- Rims a radio compartment in the underside of a foam wing and gives its cover something firm to screw to. It must also be able to hold an aerial socket.
- Datum: centre of the cover's seat; x across, y along the compartment, z up into the wing.
- Cover: 36 x 42 mm, 1.2 thick, with four 2.2 x 6.5 mm tapping screws on a 31 x 37 mm pattern.
- Radio units of up to 17 x 27 x 7 mm pass through it.
- Aerial socket: body 7 x 7 x 6 mm, threaded neck 6.35 mm pointing up, axis at x 8, y 35.5. Its cable arrives from the compartment.
- The aerial is screwed on by hand from above, so the socket must not turn.
- 5,000 a year, used outdoors.

Foam cannot hold a screw that is opened often, so the frame is moulded in ABS and carries the threads itself. It is a plate 1.5 mm thick, 36 x 42 mm like the cover, with a 25 x 31 mm window for the radio.

Four bosses stand in the corners, 4.6 mm in diameter and 5.5 high. The screws reach 5.3 mm past the cover and cut their own thread in 1.8 mm pilots.

An arm runs out to y 41.5 as a bulkhead for the socket. Its walls stand 7.2 mm apart with the 7 mm body between them, so tightening the aerial cannot turn it. The roof over the body is 1.5 mm thick with a 6.5 mm hole for the neck. The roof is left off near the window so that the cable can come in over the frame. A web ties the arm to the nearest boss.

Over the plate, from y 15.7 to 21, the slot between the arm's walls can only be cored from above. With the draft of the rest of the slot it would narrow upward by 0.04 mm a side, a slight undercut, so this stretch opens upward at 0.5 degrees, from 7.3 mm at the plate to 7.4 at the top, where its walls are 1.4 mm thick. Its end leans from the plate's edge at y 21 to y 22.5 at the top, so that the halves of the mould shut on each other at 14 degrees.

The model, in CadQuery:

```python
"""Right compartment frame. Takes the cover's screws. Its arm is the bulkhead for an SMA socket, so that the transmitter can go in either wing."""

import math
import cadquery as cq

LID_SIZE, LID_R, LID_SCREWS = (36, 42, 1.2), 2.5, (31, 37)
FRAME_T, FRAME_WINDOW, BOSS_D, BOSS_H = 1.5, (25, 31), 4.6, 5.5
SCREW_D = 2.2
SCREW_PILOT = 1.8
AERIAL_AT = (8, 35.5)
SMA_HOLE = 6.5
SMA_BODY = (7, 7, 6)
BULKHEAD_W, BULKHEAD_Y, BULKHEAD_H = SMA_BODY[0] + 0.2 + 2 * FRAME_T, (22.5, 41.5), SMA_BODY[2] + FRAME_T  # the frame's arm, whose walls key the socket
DRAFT = math.tan(math.radians(0.5))


def tongue(x, y0, y1, width, z):
    """A strip along y whose outer end is round."""
    r = width / 2
    return (
        cq.Workplane("XY", origin=(x, 0, z))
        .moveTo(-r, y0)
        .lineTo(r, y0)
        .lineTo(r, y1 - r)
        .threePointArc((0, y1), (-r, y1 - r))
        .close()
        .val()
    )


def pocket(x0, x1, y0, y1, floor, depth):
    """A room that widens from its floor: upward, or downward if depth is negative."""
    grow = abs(depth) * DRAFT
    return (
        cq.Workplane("XY", origin=((x0 + x1) / 2, (y0 + y1) / 2, floor))
        .rect(x1 - x0, y1 - y0)
        .workplane(offset=depth)
        .rect(x1 - x0 + 2 * grow, y1 - y0 + 2 * grow)
        .loft(ruled=True)
    )


def cones(r1, r2, height):
    """A cone at each of the lid's screws."""
    cone = cq.Solid.makeCone(r1, r2, height)
    return cq.Workplane("XY").rarray(*LID_SCREWS, 2, 2).eachpoint(lambda loc: cone.moved(loc))


x, half = AERIAL_AT[0], BULKHEAD_W / 2 - FRAME_T
boss_x, boss_y = LID_SCREWS[0] / 2, LID_SCREWS[1] / 2

# The arm of the frame, and its web to the boss beside it
start, grow = FRAME_WINDOW[1] / 2 + 0.2, BULKHEAD_H * DRAFT
arm = cq.Solid.makeLoft(
    [
        tongue(x, start - grow, BULKHEAD_Y[1] + grow, BULKHEAD_W + 2 * grow, 0),
        tongue(x, start, BULKHEAD_Y[1], BULKHEAD_W, BULKHEAD_H),
    ],
    True,
)
web_w = BOSS_D - 0.6
web = pocket(x, boss_x, boss_y - web_w / 2, boss_y + web_w / 2, BULKHEAD_H, -BULKHEAD_H)
frame = cq.Workplane(obj=arm).union(web)
frame = frame.cut(pocket(x - half, x + half, 0, 2 * BULKHEAD_Y[1], SMA_BODY[2], -BULKHEAD_H))

slot = []  # over the plate it is cored from above; its end leans, where the halves of the mould shut on each other
for z, end in ((FRAME_T, LID_SIZE[1] / 2), (BULKHEAD_H, BULKHEAD_Y[0])):
    side = half + 0.05 + (z - FRAME_T) * DRAFT  # the 0.05 takes in the draft of the slot from below
    slot.append(cq.Wire.makePolygon(
        [cq.Vector(x - side, 0, z), cq.Vector(x + side, 0, z), cq.Vector(x + side, end, z), cq.Vector(x - side, end, z)],
        close=True,
    ))
frame = frame.cut(cq.Workplane(obj=cq.Solid.makeLoft(slot, True)))  # the lead comes in over the frame

frame = frame.cut(cq.Workplane("XY").moveTo(*AERIAL_AT).circle(SMA_HOLE / 2).extrude(BULKHEAD_H))
frame = frame.cut(
    cq.Workplane("XY", origin=(boss_x, boss_y, BOSS_H)).rect(BOSS_D, BOSS_D).extrude(BULKHEAD_H)
)

window = cq.Workplane("XY").rect(*FRAME_WINDOW).extrude(FRAME_T).edges("|Z").fillet(3)
plate = cq.Workplane("XY").rect(*LID_SIZE[:2]).extrude(FRAME_T).edges("|Z").fillet(LID_R).cut(window)

result = (
    frame.union(plate)
    .union(cones(BOSS_D / 2, BOSS_D / 2 - 0.1, BOSS_H))
    .cut(cones(SCREW_PILOT / 2 - 0.04, SCREW_PILOT / 2 + 0.04, BOSS_H))
    .cut(cones(SCREW_D / 2 + 0.1, SCREW_PILOT / 2 - 0.1, 0.45))
)
```
